A fitter changes the filter in an air shower's wall by reaching in from the passage, and can hardly see the seat behind it. Guides at the filter's top and two sides are to bring it into place. One design should serve all three.

- The filter is 600 x 600 x 120 mm and weighs 5 kg. It stands on a ledge and is pushed straight back.
- The gasket on its rear face is 8 mm thick, 5.4 when clamped. Its inner edge is 282.5 mm from the filter's middle.
- The seat is a flat 3 mm flange of 304 with an opening 560 mm square. If the filter sits more than 2.5 mm off centre, the gasket overhangs the opening.
- From the same middle, the flange ends at 320 mm above. At the sides, nuts of the clamp rods begin at 324 mm.
- The flange's edge would gain from stiffening.
- Filtered air flows past, at 10 to 35 °C.
- Yearly need: 1,800.

The filter has to find its place by feel and end up within 2.5 mm of centre. An angle on the seat does both. Its upright face stands 0.5 mm from the filter's side, and its outer 10 mm flares outward by 5 mm to catch a filter that comes in askew.

The straight part is 28 mm high. The free gasket takes up the first 8 mm, so 20 mm of the filter's frame is guided before clamping begins.

The foot points away from the filter and is 15 mm wide. It ends 315.5 mm from the middle, inside the flange's edge and clear of the nuts. Welded down, the angle also stiffens the flange.

At 560 mm long, the guides stop short of the filter's corners. They need no mitres, and one piece fits all three sides.

If the filter's whole 50 N leans on the tip, the bend sees 50 x 37 x 6 / (560 x 1.2²) = 14 MPa, so 1.2 mm sheet is enough.

Laser-cut and folded 304, passivated after welding, suits the filtered air.

The part in CadQuery (millimetres):

```python
"""Filter guide. A flared angle that leads the filter onto its seat and stiffens the seat's edge.

The foot lies on the seat, z = 0. The upright's face toward the filter is y = 0, 300.5 mm from the filter's middle.
"""

import math
import cadquery as cq

PLATE = 1.2
HEPA = 600
HEPA_RIM = 20
SEAT_OPENING = HEPA - 2 * HEPA_RIM
GUIDE_FOOT, GUIDE_H, GUIDE_LEAD, GUIDE_FLARE = 15, 28, 10, 5

flare_angle = math.atan2(GUIDE_FLARE, GUIDE_LEAD)

guide = (
    cq.Workplane("YZ", origin=(-SEAT_OPENING / 2, 0, 0))
    .polyline([
        (GUIDE_FLARE, GUIDE_H + GUIDE_LEAD),
        (0, GUIDE_H),
        (0, 0),
        (GUIDE_FOOT, 0),
        (GUIDE_FOOT, PLATE),
        (PLATE, PLATE),
        (PLATE, GUIDE_H - PLATE * math.tan(flare_angle / 2)),
        (GUIDE_FLARE + PLATE * math.cos(flare_angle), GUIDE_H + GUIDE_LEAD - PLATE * math.sin(flare_angle)),
    ])
    .close()
    .extrude(SEAT_OPENING)
)

# Bends: inside radius PLATE, outside radius 2 * PLATE
guide = guide.edges("|X").edges(">>Y[1]").fillet(PLATE)
guide = guide.edges("|X").edges("<Y").fillet(2 * PLATE)

result = guide
```
